Two of these flank the toothed disc that drives a rubber track, and carry the belt on both sides of its inner lugs. Forty a year. Distances are along the shaft from the disc's mid-plane.

- Disc: 12 thick. The part bears against its face at 6.
- Shaft: 25 diameter, with an 8 mm key that reaches to 14. A shoulder or a 38 mm washer clamps the part at 26.
- Track: 150 wide, inner face running at 121 diameter. Its lugs are 30 wide and 12 high, centred on the disc.
- On the hull side a fixed bearing housing of 62 diameter comes as near as 35 from the mid-plane. The same part must fit both sides.
- The disc drives the lugs; this part only carries belt tension, about 1 kN at peak pull plus the track's own.
- Mud, grit and water.

The belt needs a wide rim, but the hull-side part has to clear a bearing housing. A cup does both. Its 121 mm rim runs from 18 to 60, and its web lies at 18 to 26, near the disc. The housing's end then sits inside the 113 mm bore of the rim, 9 short of the web.

Starting both rims at 18 leaves a groove 36 wide for lugs of 30. A 48 mm hub fills the space between web and disc, so the shaft bolt clamps the whole stack solid.

I turn it from 6061 aluminium bar, which keeps it light, and broach the keyway. The rim is 4 thick. Six 24 mm holes through the web let mud out of the cup. They lie on an 80 mm circle, between hub and rim. It is powder-coated black, with the bore, the keyway and both clamped faces masked: the coat would close the bore on its shaft and creep under the bolt.

The model, in CadQuery:

```python
"""Sprocket drum."""

import cadquery as cq

KEY_DEPTHS, KEY_PLAY = {4: (2.5, 1.8), 6: (3.5, 2.8), 8: (4, 3.3)}, 0.04  # DIN 6885, by width: in the shaft, in the hub
SPROCKET_D = 121
ROLLER_W = 120
SHAFT_BEARING = (25, 52, 15)
STAR_T = 12
DRUM_HUB = 12
DRUM_WEB = 8
DRUM_HOLE_D = 24
DRUM_RIM = 4
STAR_KEY = (8, 7, 28)
HUB_D = 48
EDGE, RIM_EDGE = 0.5, 1  # chamfers


def keyway(d, key, z0, z1):
    """A broached keyway in a hub, on +x."""
    return (
        cq.Workplane("XY", origin=(0, 0, z0))
        .box(d / 2 + KEY_DEPTHS[key[0]][1], key[0] + KEY_PLAY, z1 - z0, centered=(False, True, False))
    )


hub, end, bore = STAR_T / 2, ROLLER_W / 2, SHAFT_BEARING[0]
web, floor = hub + DRUM_HUB, hub + DRUM_HUB + DRUM_WEB
bore_r, hub_r, outer_r = bore / 2, HUB_D / 2, SPROCKET_D / 2
inner_r = outer_r - DRUM_RIM

section = [
    (bore_r, hub + EDGE),
    (bore_r + EDGE, hub),
    (hub_r - EDGE, hub),
    (hub_r, hub + EDGE),
    (hub_r, web),
    (outer_r - RIM_EDGE, web),
    (outer_r, web + RIM_EDGE),
    (outer_r, end - RIM_EDGE),
    (outer_r - RIM_EDGE, end),
    (inner_r + EDGE, end),
    (inner_r, end - EDGE),
    (inner_r, floor),
    (bore_r + EDGE, floor),
    (bore_r, floor - EDGE),
]
holes = (
    cq.Workplane("XY", origin=(0, 0, web))
    .polarArray(40, 30, 360, 6)
    .circle(DRUM_HOLE_D / 2)
    .extrude(DRUM_WEB)
)

drum = (
    cq.Workplane("XZ")
    .polyline(section)
    .close()
    .revolve(360, (0, 0, 0), (0, 1, 0))
    .cut(keyway(bore, STAR_KEY, hub, floor))
    .cut(holes)  # lets mud out
)

result = drum
```
